A belt runs round the overhead magnet and carries reinforcing steel off to the side. It turns on two drums, and we need their shell, the same for both.

The drums' axes slope at 23°, so the belt wants to creep downhill. It is 750 wide and has a guide strip inside, along its middle: 13 wide at the belt, 7.5 at the tip, 8 high. The belt should run at 90 m/min with the drum at 130 rpm.

Each end takes a disc of 207.6 diameter and 20 thick, set 5 in from the shell's end to leave room for its weld. On the tail drum the discs' journals have bearing shoulders 30 beyond the shell's ends. These shoulders must lie 904 apart. The frame's inner faces are 880 apart.

The motor gives 300 N·m. Dust, rain and scraps of steel are normal here. Two per machine, 80 a year.

Speed sets the diameter: 90 / (π × 130) = 0.22 m. The bearing shoulders set the length: 904 − 2 × 30 = 844, which leaves 18 to the frame at each end.

I turn the shell from thick tube in S235, which welds well to the end discs.

A V-groove round the middle holds the guide strip, and so keeps the belt from creeping down the slope. It is 17 wide at the surface and 9.5 deep. The strip has 2 of play on each side and 1.5 below its tip, so the belt rests on the drum and not on the strip.

The groove decides the wall. The discs need a bore of 208, which leaves 6 of steel. Carried right through, that wall would be cut in two by the groove. So the shell is 16 thick, with 6.5 left under the groove, and only the last 25 at each end is bored to 208. The step there also stops each disc at its depth.

The model, in CadQuery:

```python
"""Magnet drum shell."""

import cadquery as cq


def both_halves(corners):
    """The corners, then their images below the u axis in reverse."""
    return [*corners, *((u, -v) for u, v in corners[::-1])]


SMALL_DRUM_D = 220
SMALL_DRUM_WALL = 6
MAGNET_DRUM_LENGTH = 844
V_GROOVE = [(0, 8.5), (9.5, 5.25)]
MAGNET_DRUM_WALL = 16
STUB_RECESS = 25

radius, end = SMALL_DRUM_D / 2, MAGNET_DRUM_LENGTH / 2
outline = both_halves([
    *((radius - depth, half) for depth, half in V_GROOVE[::-1]),
    (radius, end),
    (radius - SMALL_DRUM_WALL, end),
    (radius - SMALL_DRUM_WALL, end - STUB_RECESS),
    (radius - MAGNET_DRUM_WALL, end - STUB_RECESS),
])

result = (
    cq.Workplane("XZ")
    .polyline(outline)
    .close()
    .revolve(360, (0, 0, 0), (0, 1, 0))
)
```
